A gas-charged cylinder helps lift a robot's arm by pulling. Its rod works in tension only: 34 kN in service, 54 kN if the burst disc goes.

From the piston end at 0 to the eye's face at 391:

- Piston: takes the first 8 mm in a 35 mm bore and is held by an M20 screw that reaches 33 into the rod. An O-ring in the bore's floor seals on the rod's end face; its groove is 31.9 mm across outside.
- Bush, oil seal and wiper for a 35 mm rod. They are pushed on over the piston end, and in service come no nearer to the eye than 62 mm.
- Rubber boot: its cuff grips the last 10 mm before the eye.
- Eye: drawn against the rod's end face by an M20 stud, 25 deep in the rod, with 300 N m. The rod has to be held meanwhile.

It slides 222 mm, several times a minute, beside welding and grinding. Please plan for 1,500 a year.

The running surface must be hard, smooth and rust-proof, and such rod is sold ready. So the part is sawn from 35 mm hard-chromed shaft steel and only its ends are worked: faced, coned and tapped M20, 38 deep.

Both ends have a cone 2.5 mm long at 30°, so the seals slide on without being cut. Making the ends alike costs nothing in function. The cone leaves an end face 32.1 mm across, which just covers the O-ring's groove in the piston, so it must not be cut longer.

Two flats, 30 across and 20 long, hold the rod against the 300 N m. They start 12 mm from the eye, just clear of the boot's cuff, and end at 32, where the wiper never comes. A grip beyond 62 would mark the chrome that the seals run on.

The flats lie over the thread, which makes this the weakest section: 962 − 61 − 314 = 587 mm². It bears 58 MPa in service and 92 at 54 kN, with 5 mm of wall outside the thread.

The model, in OpenSCAD:

```openscad
// Piston rod, along z: its piston end, the brief's 0, lies at z = 138, and the eye's face at z = 529.

$fn = 96;

A2_X = 350;  // the arm's shoulder, from the robot's vertical axis and the floor
A2_Z = 645;
PIVOT_X = -460;
PIVOT_Z = 580;
CRANK = 200;
EYE_SPAN = norm([A2_X - CRANK - PIVOT_X, A2_Z - PIVOT_Z]);
ROD_D = 35;
EYE_REACH = 84;
EYE_THREAD = 20;
EYE_PITCH = 2.5;  // ISO 261
THREAD_DEPTH = 38;
PISTON_X = 106;
PISTON_LENGTH = 40;
ROD_SUNK = 8;
CONE_LENGTH = 2.5;
CONE_ANGLE = 30;
// the spanner flats; they never reach the wiper
FLATS_ACROSS = 30;
FLATS_LENGTH = 20;
FLATS_CLEAR = 12;  // clear of the eye

ROD_X = PISTON_X + PISTON_LENGTH - ROD_SUNK;
ROD_END = round(EYE_SPAN - EYE_REACH);
eps = 1;

// What drill and tap take out below z = 0, down to the drill's 118 degree point.
module tapped(size, depth, pitch) {
    drill = size - pitch;
    drilled = depth + 2 * pitch;
    rotate_extrude()
        polygon([
            [0, eps],
            [0, -drilled - 0.3 * drill],
            [drill / 2, -drilled],
            [drill / 2, -depth],
            [size / 2, -depth],
            [size / 2, eps]
        ]);
}

module bar() {
    r = ROD_D / 2;
    land = r - CONE_LENGTH * tan(CONE_ANGLE);
    rotate_extrude()
        polygon([
            [0, ROD_X],
            [land, ROD_X],
            [r, ROD_X + CONE_LENGTH],
            [r, ROD_END - CONE_LENGTH],
            [land, ROD_END],
            [0, ROD_END]
        ]);
}

module spanner_flats() {
    depth = (ROD_D - FLATS_ACROSS) / 2 + eps;
    for (s = [1, -1])
        translate([s * (FLATS_ACROSS + depth) / 2, 0, ROD_END - FLATS_CLEAR - FLATS_LENGTH / 2])
            cube([depth, ROD_D + 5, FLATS_LENGTH], center = true);
}

difference() {
    bar();
    spanner_flats();

    // end threads
    translate([0, 0, ROD_X])
        rotate([180, 0, 0])
            tapped(EYE_THREAD, THREAD_DEPTH, EYE_PITCH);
    translate([0, 0, ROD_END])
        tapped(EYE_THREAD, THREAD_DEPTH, EYE_PITCH);
}
```
